- Carries the roller under the upper run of a robot's rubber track, and ties two frame plates together.
- Datum: outer face of the inner plate, z outward.
- Inner plate: 5 mm thick, with a 16.2 mm hole. A 3 mm wall with an 11 mm hole lies directly behind it.
- Outer plate: its inner face is at z = 148 mm, with an 11 mm hole.
- An M10 bolt comes through each plate, tightened to 20 N m.
- Roller: two sealed bearings 20 × 42 × 12, their outermost faces at z = 49 and 109. The inner rings measure 27 mm outside. The roller must not wander along the axle.
- Load: 200 N across, midway between the bearings, when the track bounces.
- Mud and water. 120 a year.

Strength doesn't size this axle; the bearings do. With 200 N at z = 79 on a 148 mm span, the bending is 7.4 N m, or 11 MPa at a 19 mm section. So free-cutting steel is enough, turned from bar and zinc-plated.

The bearing length measures 19.98 mm over the zinc, so the rings slide on, even with a bore of 19.99 mm. Zinc 8 µm thick adds 0.016 mm, so this length is turned to 19.96 mm. A 26 mm collar runs from the inner plate to z = 49. It stops the first inner ring, yet stays inside that ring's 27 mm and clear of the seal. The same collar gives the plate a broad shoulder. Behind the second bearing, a 1.3 mm groove of 19 mm diameter takes a circlip.

At the foot, a 16 mm pilot centres the axle in the plate. It is 4 mm long in a 5 mm plate, so the bolt clamps the plates and not the pilot's end. Both ends are tapped M10, 20 mm deep. The first tapped hole also centres the bar for turning.

The model, in build123d:

```python
"""Roller axle."""

from typing import NamedTuple
from build123d import *

TUB_W = 420
TRACK_X = 294
WHEEL_W = 84
WHEEL_DISH = (34, 12)
FRAME_T, INNER_X, OUTER_X = 5, TUB_W / 2, 363  # the inboard faces of the two frame plates
FRAME_SPAN = OUTER_X - INNER_X - FRAME_T
AXLE_D, AXLE_PILOT_D, AXLE_PILOT_L, COLLAR_D = 20, 16, 4, 26
FIT = 0.02
PITCH = {3: 0.5, 4: 0.7, 5: 0.8, 6: 1, 8: 1.25, 10: 1.5, 12: 1.5, 16: 1.5}
Z = Vector(0, 0, 1)
CUT = Mode.SUBTRACT
ON_BASE = (Align.CENTER, Align.CENTER, Align.MIN)


class Drilled(NamedTuple):
    """A machined hole. kind: "plain", "tap", "ream" or "flat" (a counterbore); a blind tapped hole is drilled three pitches deeper than its thread."""
    at: tuple
    along: Vector
    d: float
    depth: float
    kind: str = "plain"
    blind: bool = False


def outline(points, plane=Plane.XY):
    """A sketch through (u, v) or (u, v, corner radius)."""
    with BuildSketch(plane) as sketch:
        with BuildLine():
            Polyline(*(p[:2] for p in points), close=True)
        make_face()
        for u, v, r in (p for p in points if len(p) == 3):
            fillet(sketch.vertices().sort_by_distance((u, v, 0))[0], r)
    return sketch.sketch


def spin(profile, mode=Mode.ADD):
    """Revolves (r, z) points about z."""
    revolve(outline(profile, Plane.XZ), Axis.Z, mode=mode)


def rod(at, along, d, length, mode=Mode.ADD):
    with Locations(Plane(origin=at, z_dir=along)):
        Cylinder(d / 2, length, align=ON_BASE, mode=mode)


def drill(holes):
    for h in holes:
        rod(h.at, h.along, h.d, h.depth, CUT)
        if h.blind and h.kind == "tap":
            rod(h.at, h.along, h.d - PITCH[h.d], h.depth + 3 * PITCH[h.d], CUT)


def clip_groove(d, z, groove_d, width):
    """Profile points of a circlip groove that starts at z."""
    return [(d / 2, z), (groove_d / 2, z), (groove_d / 2, z + width), (d / 2, z + width)]


AXLE_HOLES = [Drilled((0, 0, -AXLE_PILOT_L), Z, 10, 20, "tap", True), Drilled((0, 0, FRAME_SPAN), -Z, 10, 20, "tap", True)]
AXLE_FOOT = [(0, -AXLE_PILOT_L), (AXLE_PILOT_D / 2 - 0.5, -AXLE_PILOT_L), (AXLE_PILOT_D / 2, 0.5 - AXLE_PILOT_L), (AXLE_PILOT_D / 2, 0)]
WHEEL_X = TRACK_X - WHEEL_W / 2
WHEEL_SEAT_X, WHEEL_SPAN = WHEEL_X + WHEEL_DISH[1], WHEEL_W - 2 * WHEEL_DISH[1]  # where a wheel's bearings begin, and the width over both
CIRCLIP_GROOVE = (19, 1.3)

d, seat = AXLE_D - FIT, WHEEL_SEAT_X - INNER_X - FRAME_T
with BuildPart() as part:
    spin([*AXLE_FOOT, (COLLAR_D / 2 - 0.5, 0), (COLLAR_D / 2, 0.5), (COLLAR_D / 2, seat), (d / 2, seat), *clip_groove(d, seat + WHEEL_SPAN, *CIRCLIP_GROOVE), (d / 2, FRAME_SPAN - 1), (d / 2 - 1, FRAME_SPAN), (0, FRAME_SPAN)])
    drill(AXLE_HOLES)

result = part.part
```
